- Housing of a small camera that turns on top of a robot's mast, 170° each way at 30°/s.
- Datum: shoulder of the turning spindle; heights up positive.
- Spindle: 15 mm, rising 21 mm above a 20 mm shoulder, with a tapped M3 cross hole at 8 mm. The camera's cable comes up its bore.
- A rubber seal, 28 mm across, fills the space from the shoulder down to the roof, 6 mm below.
- Camera: board 34 × 34 mm, screws on a 28 mm square; lens 14 mm across, reaching 17 mm forward of the board; its foam gasket bears behind the front wall.
- A rear cover with a 50 × 67 × 3 mm foam pad is held by four 2.9 mm tapping screws on 44 × 38 mm.
- Dripping water and condensation. 50 a year.

Posts, pockets and cross holes lie on three sides of a small box. Printing makes them in one piece, with no tool for fifty a year. Sintered nylon takes up damp, so black paint seals it.

The block is 55 × 55 × 73 mm. A 20 mm solid base holds the spindle in a 15.1 mm bore, and one M3 screw from behind locks it against turning. The base sits on the shoulder, and a 32 mm pocket lets its rim hang 3 mm down round the seal, so drips fall outside. The spindle ends 4 mm above the inner floor, so water lying there stays out of its bore. Drops that condense on the cable can still run down it into the bore, so neutral silicone must close the bore's mouth round the cable at assembly.

The walls are 3 mm at the front. Four posts carry the board so that the lens ends flush with its 14.3 mm hole. At the back the roof overhangs the cover, and a bed 2 mm deep squeezes the 3 mm foam by a third.

The part in build123d (millimetres):

```python
"""Camera head. Origin under it, on the pan axis, 3 mm below the spindle's shoulder; the lens looks toward -y."""

from build123d import *

LEFT = (-1, 0, 0)
BACK = (0, 1, 0)
SIDES = (-1, 1)
HANGING = (Align.CENTER, Align.CENTER, Align.MAX)
CLEAR = {3: 3.4, 4: 4.5, 5: 5.5, 6: 6.6, 8: 9, 10: 11, 12: 13}
SKIN = 1.5
GASKET = 2
UPPER = (508, 150, 222)
UPPER_Z = 1775
UPPER_TOP = UPPER_Z + UPPER[2]
HEAD, HEAD_R, HEAD_Z, HEAD_WALL, LENS_Z, LENS_D = (55, 55, 73), 6, UPPER_TOP + 3, 3, 48, 14
HEAD_BASE, HEAD_PIN_Z, HEAD_SCREWS, MODULE_SCREWS = 20, 11, (44, 38), 28
HEAD_ROOM = (36, 46.5)
HEAD_PAD = (50, 67)
V_RING_W = 6
PAN_BASE = (110, 84, 46)
PAN_FLOOR = 24
PAN_Z = UPPER_TOP - SKIN - PAN_BASE[2] + PAN_FLOOR
SPINDLE_D = 15
COLLAR_D = 20


def grid(across, along, x=0, y=0):
    """The four corners of a bolt pattern."""
    return [(x + i * across / 2, y + j * along / 2) for i in SIDES for j in SIDES]


def drill(plane, spots, d, depth):
    """Holes from a plane, against its normal, in the piece being built."""
    with Locations(plane), Locations(*spots):
        Cylinder(d / 2, depth, align=HANGING, mode=Mode.SUBTRACT)


HEAD_LIFT = HEAD_Z - PAN_Z
COLLAR_TOP = UPPER_TOP + V_RING_W - PAN_Z
HEAD_BACK = HEAD[1] / 2 - HEAD_WALL
HEAD_FIXINGS = grid(*HEAD_SCREWS, 0, LENS_Z - 3)
MODULE_Y = -HEAD[1] / 2 + 17


def head_block():
    with BuildPart() as block:
        with BuildSketch():
            RectangleRounded(HEAD[0], HEAD[1], HEAD_R)
        extrude(amount=HEAD[2])
        fillet(block.edges().group_by(Axis.Z)[-1], 2)
    return block.part


back = Plane((0, HEAD_BACK, 0), LEFT, BACK)
with BuildPart() as head:
    add(head_block())
    with Locations((0, HEAD_BACK, 0)):  # the roof overhangs the cover
        Box(HEAD[0], HEAD_WALL, HEAD[2] - HEAD_WALL, align=(Align.CENTER, Align.MIN, Align.MIN), mode=Mode.SUBTRACT)
    with BuildSketch(back):  # the cover seats on the rim round this bed for its gasket
        with Locations((0, HEAD[2] - HEAD_WALL)):
            RectangleRounded(HEAD_PAD[0] + 0.6, HEAD_PAD[1] + 1, 1, align=(Align.CENTER, Align.MAX))
    extrude(amount=-GASKET, mode=Mode.SUBTRACT)
    with BuildSketch(back):
        with Locations((0, HEAD_BASE)):
            RectangleRounded(*HEAD_ROOM, 3, align=(Align.CENTER, Align.MIN))
    extrude(amount=HEAD_WALL - HEAD_BACK - HEAD[1] / 2, mode=Mode.SUBTRACT)
    with BuildSketch(Plane((0, MODULE_Y, 0), LEFT, BACK)):
        with Locations(*grid(MODULE_SCREWS, MODULE_SCREWS, 0, LENS_Z)):
            Circle(3)
            Circle(0.9, mode=Mode.SUBTRACT)
    extrude(amount=HEAD_WALL - HEAD[1] / 2 - MODULE_Y)
    drill(Plane.XZ.offset(HEAD[1] / 2), [(0, LENS_Z)], LENS_D + 0.3, HEAD_WALL)
    drill(Plane.XY.offset(HEAD_BASE), [(0, 0)], SPINDLE_D + 0.1, HEAD_BASE)
    drill(Plane.XY.offset(COLLAR_TOP - HEAD_LIFT), [(0, 0)], COLLAR_D + 12, HEAD_BASE)  # room for the seal
    drill(back, [(0, HEAD_PIN_Z)], CLEAR[3], HEAD_BACK)
    drill(back, [(0, HEAD_PIN_Z)], 6.5, HEAD_BACK - 14)
    drill(back, HEAD_FIXINGS, 2.4, 12)

result = head.part
```
